At the rear of a waiter robot's base, one part must carry two 6 kg batteries and hold both rear castors; 200 are needed a year, for floors that get mopped. With x from the centre plane, y rearward from the neck's axis and z from the floor, the batteries lie flat in a stack 181 mm wide from y = -5 to 162, their underside at z = 25 and their edges along y rounded by 4 mm; the castors' 60 mm plates, with M6 bolts on a 48 mm square, sit under z = 70 at (±140, 146); M8 posts stand at (±140, 45) and (±112, 107); a battery strap's M5 screws come at x = ±140, z = 112, its front face at y = 166; and 20 mm springs stand at (±158, 15), on arms 20 mm wide that end at y = 29 and swing up to z = 82. In front it meets the underside, z = 25, of a chassis plate with M5 threads at x = ±25 and ±70, y = -20, cut out 194 mm wide behind y = -5; each castor may take 294 N at a contact 15 mm off its axis, and 15 mm must stay clear above the floor.

Batteries want to lie as low as possible, while the castors need their mounting 70 mm up. A trough with a wing on each side gives both levels in one sheet: 4 mm S235, laser-cut, bent six times and painted.

The trough is 184 mm wide inside, which leaves 1.5 mm beside each battery flank. Its floor lies at 21 to 25 mm and runs forward under the chassis plate to take four screws. The wings lie on the castor plates, with clinch nuts for the bolts, so no loose nut has to be held above them.

With a castor swung outward, 294 N acts 59 mm from the trough's wall: 17 N m. There the wing is 4 mm thick, and the load, spreading at 45 degrees, reaches 59 mm of it ahead of the castor's axis and the 33 mm left behind. These 92 mm give 245 mm³, so the stress is 71 MPa even without help from the posts, and S235 yields at 235 MPa. The wings are cut away in front, as far as y = 33, to clear the springs and, by 4 mm, the arms under them. Two ears, 14 mm wide, are bent up from the wings and tapped for the strap.

The model, in build123d:

```python
"""Battery pan."""

from build123d import *

LEFT = 1
RIGHT = -1
SIDES = (LEFT, RIGHT)
CLEAR = {3: 3.4, 4: 4.5, 5: 5.5, 6: 6.6, 8: 9}  # clearance holes, ISO 273 medium
CLINCH = {3: (4.2, 6.3, 1.5), 4: (5.4, 7.9, 2), 5: (6.4, 8.7, 2), 6: (8.7, 11, 4)}  # self-clinching nuts: hole, body, height
PLATE_Z = 25
REAR_POSTS = [(140, 45), (-140, 45)]
CASTOR_H = 70
CASTOR_HOLES = 48
FRONT_CASTOR, REAR_CASTOR = (90, -236), (140, 146)
CASTORS = [(s * x, y) for x, y in (FRONT_CASTOR, REAR_CASTOR) for s in SIDES]
STOOL_T = 4
CASTOR_SEAT = 33
BATTERY = (181, 77, 167)
BATTERY_Y = -5
BATTERY_PLAY = 1.5
BATTERY_BACK = BATTERY_Y + BATTERY[2]
PAN_HALF, PAN_Z = BATTERY[0] / 2 + BATTERY_PLAY + STOOL_T, PLATE_Z - STOOL_T
PAN_WING, PAN_WING_Y, PAN_FLOOR_Y, PAN_EAR, PAN_EAR_SLOT = REAR_CASTOR[0] + CASTOR_SEAT, (0, REAR_CASTOR[1] + CASTOR_SEAT), (-32, 32), 14, 20
PAN_SPRING_ROOM = (128, 33)  # corner of the cut round each spring
PAN_HOLES = [(x, -20) for x in (-70, -25, 25, 70)]
STRAP_W = 20
STRAP_Z = 112
STRAP_SCREW = REAR_CASTOR[0]
FOAM_FITTED = 4
STRAP_Y = BATTERY_BACK + FOAM_FITTED
HOLDER_POSTS = [(112, 107), (-112, 107)]


def grid(dx, dy, x=0, y=0):
    return [(x + i * dx / 2, y + j * dy / 2) for i in (1, -1) for j in (1, -1)]


def mirrored(half):
    return [*half, *((-x, y) for x, y in half[::-1] if x)]


def beside(points, distance):
    """A polyline moved to its left, with mitred corners."""
    ways = [(Vector(*b) - Vector(*a)).normalized() for a, b in zip(points, points[1:])]
    lefts = [Vector(-w.Y, w.X) for w in (ways[0], *ways, ways[-1])]
    moved = [Vector(*p) + (a + b) * (distance / (1 + a.dot(b))) for p, a, b in zip(points, lefts, lefts[1:])]
    return [(p.X, p.Y) for p in moved]


def folded(points, thick, radius):
    """The section of bent sheet, which lies to the left of the polyline."""
    other = beside(points, thick)
    face = Face(Wire.make_polygon([*points, *other[::-1]]))
    for k in range(1, len(points) - 1):
        a, b, c = (Vector(*p) for p in points[k - 1:k + 2])
        inner, outer = (other[k], points[k]) if (b - a).cross(c - b).Z > 0 else (points[k], other[k])
        for corner, r in ((inner, radius), (outer, radius + thick)):
            face = face.fillet_2d(r, [face.vertices().sort_by_distance((*corner, 0))[0]])
    return face


def pin_through(plane, d, deep=8):
    return Solid.make_cylinder(d / 2, 2 * deep, plane.offset(-deep))


CASTOR_BOLTS = [p for place in CASTORS for p in grid(CASTOR_HOLES, CASTOR_HOLES, *place)]
REAR_CASTOR_HOLES = CASTOR_BOLTS[8:]

ear_root = STRAP_Y - 2.5 * STOOL_T
with BuildPart() as pan:
    with BuildSketch(Plane.XZ.offset(-PAN_WING_Y[1])):  # a trough for the batteries, with a wing over each rear castor
        add(folded(mirrored([(-PAN_WING, CASTOR_H), (-PAN_HALF, CASTOR_H), (-PAN_HALF, PAN_Z)]), STOOL_T, STOOL_T))
    extrude(amount=PAN_WING_Y[1] - PAN_WING_Y[0])
    with BuildSketch(Plane.XY.offset(CASTOR_H)):  # room for the springs, and the slots that the ears are bent up from
        with Locations(PAN_SPRING_ROOM):
            RectangleRounded(PAN_WING, PAN_WING, 8, align=(Align.MIN, Align.MAX))
        with Locations((STRAP_SCREW, ear_root)):
            RectangleRounded(PAN_EAR_SLOT, PAN_WING, 1, align=(Align.CENTER, Align.MIN))
        mirror(about=Plane.YZ)
    extrude(amount=STOOL_T, mode=Mode.SUBTRACT)
    fillet([e for e in pan.edges().filter_by(Axis.Z) if abs(e.center().X) > PAN_WING - 1], 10)
    with BuildSketch(Plane.XY.offset(PAN_Z)):  # the floor runs on under the bottom plate
        with Locations((0, sum(PAN_FLOOR_Y) / 2)):
            RectangleRounded(2 * PAN_HALF - 6 * STOOL_T, PAN_FLOOR_Y[1] - PAN_FLOOR_Y[0], 8)
    extrude(amount=STOOL_T)
    for s in SIDES:  # ears for the strap
        with BuildSketch(Plane.YZ.offset(s * STRAP_SCREW)):
            add(folded([(ear_root - STOOL_T, CASTOR_H), (STRAP_Y, CASTOR_H), (STRAP_Y, STRAP_Z + STRAP_W / 2)], STOOL_T, STOOL_T))
        extrude(amount=PAN_EAR / 2, both=True)
    add([pin_through(Plane((s * STRAP_SCREW, STRAP_Y, STRAP_Z), z_dir=(0, 1, 0)), 5) for s in SIDES], mode=Mode.SUBTRACT)  # tapped
    for places, d in ((PAN_HOLES, CLEAR[5]), (REAR_POSTS + HOLDER_POSTS, CLEAR[8]), (REAR_CASTOR_HOLES, CLINCH[6][0])):
        with Locations(*places):
            Hole(d / 2)

result = pan.part
```
